Dispensing needles must stay tight on a glue valve's nozzle and be changed often. Design the part that holds them, for 400 valves a year.

Datum: the small end of the nozzle's Luer cone, heights upward.
- The stainless steel nozzle has an M12 x 1 male thread from 7.5 to 11.5 and a 20 mm face at 13.5
- The needle's polypropylene hub is 6.4 across, with a flange 7.8 across from 4.5 to 5.5 once seated; its tip is at -13
- Fixture bars stand up to 9.5 above the needle's tip, and the holder must pass over them
- Glue at 0.75 MPa pushes on the 4 mm mouth of the cone
- Operators use fingers or a spanner, with glue on their hands

The needle must be pulled straight up onto its cone without turning, so the holder is a union nut. Its 6.8 mm hole lets the 6.4 mm hub through and catches the 7.8 mm flange on a floor 1.5 mm thick. The glue pushes with only 0.75 x 12.6 = 9 N, but tightening loads this narrow ledge far more. Fingers at about 0.5 N m give 0.5 / (0.2 x 0.012) = 208 N, or 18 MPa on its 11.5 mm², which the polypropylene flange bears, as it yields at about 30 MPa. A spanner at 2 N m would give four times that, and can crush the flange until the nut meets the nozzle. So tighten by fingers, and keep the spanner for loosening.

The M12 x 1 thread is 7 mm deep. When the flange is seated, the nut still has 0.5 mm to the nozzle's face, so it tightens on the needle and not on the nozzle.

It is turned from brass C360, which cuts easily and does not seize on a steel thread. The outside is 22 mm with a 19 mm hexagon on the lower 6.5 mm, for fingers or spanner. The nut ends 16 mm above the needle's tip, clear of the bars.

CAD program (CadQuery, mm):

```python
"""Needle holder. A union nut: its floor presses the needle's flange, and so its hub onto the cone.
Heights are from the nut's upper face, which lies 13 above the cone's small end when the needle is seated."""

import cadquery as cq

M12_FINE_D, M12_FINE_CORE = 12, 11
HOLDER_D = 22
HOLDER_H = 10
HOLDER_DEEP = 8.5
HOLDER_HOLE = 6.8
HOLDER_HEX, HOLDER_HEX_H = 19, 6.5

body = (
    cq.Workplane("XZ")
    .polyline([
        (HOLDER_HOLE / 2, -HOLDER_H),
        (HOLDER_D / 2 - 2, -HOLDER_H),
        (HOLDER_D / 2, -HOLDER_H + 2),
        (HOLDER_D / 2, -0.5),
        (HOLDER_D / 2 - 0.5, 0),
        (M12_FINE_D / 2, 0),
        (M12_FINE_D / 2, -7),
        (M12_FINE_CORE / 2, -7),
        (M12_FINE_CORE / 2, -HOLDER_DEEP),
        (HOLDER_HOLE / 2, -HOLDER_DEEP),
    ])
    .close()
    .revolve(360, (0, 0), (0, 1))
)

around_hex = (
    cq.Workplane("XY", origin=(0, 0, -HOLDER_H))
    .circle(HOLDER_D)
    .polygon(6, HOLDER_HEX, circumscribed=True)
    .extrude(HOLDER_HEX_H)
    .rotate((0, 0, 0), (0, 0, 1), 30)
)

result = body.cut(around_hex)
```
